Exhaust air from a robot vacuum's 36 W fan leaves through rows of 1.9 mm holes in the curved rear wall, and this part has to quieten it on the way. The wall's inside has a radius of 173 mm about the robot's centre. A hood brings the air to it; the hood's mouth is 91.5 mm wide and 33.9 mm high, reaching from 11.5 mm on one side of the line through the robot's centre, parallel to the fan's outlet, to 80 mm on the other. The hood's rim is about 2 mm thick and curved to a radius of 169.4 mm, and air must not escape between rim and wall into the robot. The air is filtered but warm. One goes into each of 60,000 robots a year.

Sound and sealing share one piece, because the gap between the hood's rim and the wall is only about 3.5 mm, but they need two foams, both 5 mm thick. Over the open mouth a sheet of open-cell foam stays loose and lets the air through to the holes. Such a sheet alone misses the seal that the hood needs: under the rim it is squeezed by almost a third, which narrows its pores but does not shut them, and along some 250 mm of rim only about 2 mm of open foam holds the air back. So a frame of soft closed-cell foam, 2.5 mm wide, is glued to the rim flush with the hood's outside. The same squeeze presses it against the wall, and its closed cells let no air through. The open-cell sheet fits inside the frame and is glued to it along all four edges, since the rim does not hold it. Above and below, the frame reaches about 0.5 mm past the rim into the mouth. It covers nearly all of the bottom row of holes and most of the top row, out of eleven rows.

Frame and sheet together cover the whole mouth: 33.9 mm high, and an arc of about 32 degrees, which ends flush with the hood on both sides. The sheet by itself is 28.9 mm high and spans just over 30 degrees. The program joins the two into one solid, as the glue does, so the border between the foams is to be taken from these sizes. The outer face of both follows the wall's radius of 173 mm.

The sheet is cut flat on a steel-rule die as a plain rectangle of about 90 x 28.9 mm. The frame is four strips, 5 mm wide, slit from closed-cell foam 2.5 mm thick and glued to the sheet's edges and to each other at the corners; a ring so narrow would be hard to cut cleanly on the die. The whole is bent by hand to the hood's rim, since foam this thin takes the curve without forming. The rear wall comes down over it from above, so the frame's outer face is dusted with talc, lest the wall drag it off the rim. How much it leaks and how much it costs in air flow are to be measured on the finished robot.

The part in build123d (millimetres):

```python
"""Muffler. An open-cell sheet lies against the rear wall's holes; the hood's rim squeezes the closed-cell frame round it.

The origin is the robot's centre at floor level, and +y is the way the fan's outlet blows.
"""

import math
from build123d import *

WALL = 2
DRAFT = 0.6
SLOPE = math.tan(math.radians(DRAFT))
RADIUS = 175
SKIRT = 21
FLOOR = 25.5
HOOD = (-11.5, 80, FLOOR + 0.2, 59.6)
HOOD_MOUTH = 169.4
MUFFLER = 5
FRAME = 2.5  # width of the closed-cell frame, which covers the hood's rim


def polar(r, angle, centre=(0, 0)):
    return centre[0] + r * math.cos(math.radians(angle)), centre[1] + r * math.sin(math.radians(angle))


def sector(r0, r1, start, end, centre=(0, 0)):
    middle = (start + end) / 2
    with BuildSketch() as sketch:
        with BuildLine():
            ThreePointArc(*[polar(r1, a, centre) for a in (start, middle, end)])
            Line(polar(r1, end, centre), polar(r0, end, centre))
            ThreePointArc(*[polar(r0, a, centre) for a in (end, middle, start)])
            Line(polar(r0, start, centre), polar(r1, start, centre))
        make_face()
    return sketch.sketch


def pad(sketch, z0, z1, draft=DRAFT, mode=Mode.ADD, on=Plane.XY):
    """Extrudes a sketch from z0 to z1 above the plane; with draft it narrows toward z1."""
    prisms = extrude(sketch.faces(), amount=abs(z1 - z0), dir=(0, 0, 1), mode=Mode.PRIVATE, clean=False).solids()
    if draft:
        prisms = [p.draft(p.faces().sort_by(Axis.Z)[1:-1], Plane.XY, draft) for p in prisms]
    prism = Part([on.offset(z0) * (p if z1 > z0 else p.mirror(Plane.XY)) for p in prisms])
    return prism if mode == Mode.PRIVATE else add(prism, mode=mode, clean=False)


def plate(sketch, z0, z1, **how):
    return pad(sketch, z0, z1, 0, **how)


def wall_radius(z):
    return RADIUS - (z - SKIRT) * SLOPE


MUFFLER_FACE = wall_radius(HOOD[2]) - WALL
MUFFLER_ARC = [90 + math.degrees(math.asin(x / HOOD_MOUTH)) for x in HOOD[:2]]  # flush with the hood's outside
FRAME_ARC = math.degrees(FRAME / HOOD_MOUTH)
SHEET_ARC = (MUFFLER_ARC[0] + FRAME_ARC, MUFFLER_ARC[1] - FRAME_ARC)
SHEET_Z = (HOOD[2] + FRAME, HOOD[3] - FRAME)

with BuildPart() as foam:
    # Frame of soft closed-cell foam
    plate(sector(MUFFLER_FACE - MUFFLER, MUFFLER_FACE, *MUFFLER_ARC), *HOOD[2:])
    plate(sector(MUFFLER_FACE - MUFFLER - 1, MUFFLER_FACE + 1, *SHEET_ARC), *SHEET_Z, mode=Mode.SUBTRACT)
    # Open-cell sheet, glued into the frame: the two make one solid
    plate(sector(MUFFLER_FACE - MUFFLER, MUFFLER_FACE, *SHEET_ARC), *SHEET_Z)

result = foam.part
```
